- Closes one of four concave sides of a drone's body between two flat plates 28.5 mm apart, and carries shear between them.
- Datum: body centre, mid-height. The plates' edge is an arc of radius 140 about (196,196).
- Five 5 mm aluminium spacers stand between the plates: (195.3,52.3), (94.2,94.2), (52.3,195.3), (70.5,27), (27,70.5).
- The last two carry batteries or instruments: up to 6 N each in hover, and several times that in a landing. The plates are too thin to take this in bending. Leads cross near these two, from 4 mm below mid-height upward.
- A servo's flat face lies at y = 56, with M2.5 threads at x = 203, 11 above and below the middle; a second one is mirrored about the diagonal.
- Two speed controllers behind the wall need cooling air.
- Outdoor use, dry. 100 a year.

Curved ribs, bosses, tabs and gussets in one piece would need a complicated mould, so at 100 a year the wall is laser-sintered in PA12, standing on its edge.

The outer skin is 3.5 mm thick and has 54 slots, 1.7 mm wide and 24 high; in its outer 1.5 mm they run the full 28.5. Slotted ribs alone would rack under shear, so a 1.2 mm web closes them from behind. Eight 16 mm windows in the web let the air through.

Bosses of 8.4 mm surround the spacers, and their 5.4 mm holes leave 0.2 mm for glue all round. Two gussets, 2.4 mm thick, run from the middle spacer to the two loaded ones. They turn the hanging weight into a load in the plates' own planes. They are 24 mm high at the middle spacer and fall to 10 at the loaded end, where the leads cross. Tabs 2 mm thick lie on the servo faces and take the screws.

The model, in CadQuery:

```python
"""Side wall."""

import cadquery as cq

POD = 235  # body centre to the servo's shaft, along X
ROOT_Y = 39  # body centre to the middle of the same servo, along Y
CLEAR = {2: 2.4, 2.5: 2.9, 3: 3.4}
SERVO_D = 34
SERVO_H = 28.5
SERVO_FACE_HOLES = [(-32, -11), (-32, 11)]
HALF = SERVO_H / 2
BAY = 196
WALL_R, WALL_T, WALL_TAB = 138, 3.5, 209
WEB_T, VENT_D, VENT_STEP = 1.2, 16, 9
SLOT_W, SLOT_H, SLOT_STEP, SLOT_COUNT = 1.7, 24, 1.5, 27
END_POST, MID_POST, INNER_POST = (195.3, 52.3), (94.2, 94.2), (70.5, 27)
WALL_POSTS, GUSSET_POSTS = [END_POST, MID_POST, END_POST[::-1]], [INNER_POST, INNER_POST[::-1]]
POST_BOSS_D, GUSSET_T, GUSSET_LOW, GUSSET_HIGH = 8.4, 2.4, 10, 24
SPACER_D = 5
GLUE = 0.2


def quarter_ring(inner, outer):
    """A full-height quarter of a ring about the bay's corner."""
    ring = cq.Workplane(origin=(BAY, BAY, 0)).circle(outer).circle(inner).extrude(HALF, both=True)
    return ring.intersect(cq.Workplane().box(BAY, BAY, SERVO_H, centered=(False, False, True)))


def posts(points, radius):
    """Full-height round posts."""
    return cq.Workplane().pushPoints(points).circle(radius).extrude(HALF, both=True)


face, front = ROOT_Y + SERVO_D / 2, BAY - WALL_R
tab = [(BAY - 1, face), (WALL_TAB, face), (WALL_TAB, face + 0.8), (WALL_TAB - 2, front), (BAY - 1, front)]
wall = quarter_ring(WALL_R, WALL_R + WALL_T)
for outline in (tab, [(y, x) for x, y in reversed(tab)]):  # lies on the servo's face
    wall = wall.union(cq.Workplane().polyline(outline).close().extrude(HALF, both=True))
wall = wall.union(posts(WALL_POSTS, POST_BOSS_D / 2)).cut(posts(WALL_POSTS, SPACER_D / 2 + GLUE))

# cooling slots
for side in (-1, 1):
    for length, height in ((3 * WALL_T, SLOT_H), (3, SERVO_H)):
        slots = (
            cq.Workplane(origin=(BAY, BAY, 0))
            .polarArray(WALL_R, 225 + side * 3, side * SLOT_STEP, SLOT_COUNT, fill=False)
            .rect(length, SLOT_W)
            .extrude(height / 2, both=True)
        )
        wall = wall.cut(slots)

# web behind the ribs, which carries the shear between the plates
web = quarter_ring(WALL_R + WALL_T, WALL_R + WALL_T + WEB_T).cut(posts(WALL_POSTS, SPACER_D / 2 + 1))
wall = wall.union(web)

vent = cq.Workplane("YZ", origin=(WALL_R + WALL_T - 0.5, 0, 0)).circle(VENT_D / 2).extrude(2 * WEB_T)
for side in (-1, 1):
    for k in range(1, 5):
        angle = 225 + side * VENT_STEP * k
        wall = wall.cut(vent.rotate((0, 0, 0), (0, 0, 1), angle).translate((BAY, BAY, 0)))

# gussets carry the inner spacers, and with them batteries or instruments; the leads lie over their low ends
for post in GUSSET_POSTS:
    foot, run = cq.Vector(*post, -HALF), cq.Vector(*MID_POST) - cq.Vector(*post)
    gusset = (
        cq.Workplane(cq.Plane(origin=foot, xDir=run, normal=run.cross(cq.Vector(0, 0, 1))))
        .polyline([(0, 0), (run.Length, 0), (run.Length, GUSSET_HIGH), (POST_BOSS_D / 2, GUSSET_LOW), (0, GUSSET_LOW)])
        .close()
        .extrude(GUSSET_T / 2, both=True)
    )
    boss = cq.Workplane(origin=foot).circle(POST_BOSS_D / 2).extrude(GUSSET_LOW)
    wall = wall.union(gusset).union(boss)

bores = (
    cq.Workplane()
    .pushPoints([MID_POST, *GUSSET_POSTS])
    .circle(SPACER_D / 2 + GLUE)
    .extrude(SERVO_H, both=True)
)
wall = wall.cut(bores)

screws = [(POD + x, z) for x, z in SERVO_FACE_HOLES]
wall = wall.cut(cq.Workplane("XZ", origin=(0, front, 0)).pushPoints(screws).circle(CLEAR[2.5] / 2).extrude(3))
wall = wall.cut(cq.Workplane("YZ", origin=(front, 0, 0)).pushPoints(screws).circle(CLEAR[2.5] / 2).extrude(-3))

result = wall
```
